Seven boards form a robot's load deck; this is the narrow one in the middle. Datum: the deck's centre, at its top face; x across, y to the rear.

The neighbouring boards end at x = ±25. Two aluminium beams, 30 mm wide, carry the deck with their centre lines at y = ±315 and their tops at z = -22. Each has an 8 mm slot along its centre line that takes M5 nuts. The deck must be flat, with nothing to catch a sliding crate, and the customer may want to screw things to it by hand. At worst the whole payload, 400 N, stands on the middle of this board. It's used in dry weather, but expect the odd wet crate. Five a year.

With 400 N at mid-span, the board sees 400 × 630 / 4 = 63 N m. At 46 mm wide and 22 thick its section modulus is 3,710 mm³, so the stress is 17 MPa. Sound, straight-grained pine takes that, provided that there's no large knot near the middle. It will sag about 5 mm, which a crate doesn't mind. Pine is also light and takes a wood screw anywhere.

The board is sawn from planed stock to 660 mm, flush with the beams' outer faces. The grain runs lengthwise, since it bends that way.

One M5 screw at each end, on the centre line, is enough for so narrow a board. It sits over the beam's slot, 15 mm from the end. The holes are 5.5 mm, countersunk to 11.2, so the heads lie flush. The wood is left bare, and dries again after the odd wet crate. While damp it swells, though: with 8% more moisture pine grows about 2% across the grain, so each joint needs 0.5 mm for this board and 1 mm for its 100 mm neighbour. A board that filled the whole 50 mm between its neighbours would leave none; they would then push against each other and could lift. So this one is 46 mm wide, which leaves 2 mm on each side. The 100 mm boards butt against each other too, and as they swell would push into that gap, so they need 2 mm between them as well. That is asked of their designer: boards 98 mm wide, 100 mm from centre to centre, with the innermost still ending at x = ±25.

The model, in CadQuery:

```python
"""Centre board."""

import cadquery as cq

CLEAR = {3: 3.4, 4: 4.5, 5: 5.5, 6: 6.6, 8: 9}  # clearance holes, ISO 273 medium
SINK = 2.24  # countersink over thread diameter, ISO 10642
PROFILE = 30
HALF = PROFILE / 2
DECK_W = 650
DECK_T = 22
DECK_L = 660
BOARD_W, BOARD_SCREW = 100, 15
BOARD_GAP = 2  # on each side, for damp pine to swell into
CENTRE_BOARD_W = DECK_W - 6 * BOARD_W - 2 * BOARD_GAP


def board_screws(width):
    across = (0,) if width < BOARD_W else (BOARD_SCREW - width / 2, width / 2 - BOARD_SCREW)
    return [(x, end * (DECK_L / 2 - HALF)) for x in across for end in (-1, 1)]


width = CENTRE_BOARD_W

result = (
    cq.Workplane("XY")
    .rect(width, DECK_L)
    .extrude(-DECK_T)
    .faces(">Z")
    .workplane(origin=(0, 0, 0))
    .pushPoints(board_screws(width))
    .cskHole(CLEAR[5], SINK * 5, 90)
)
```
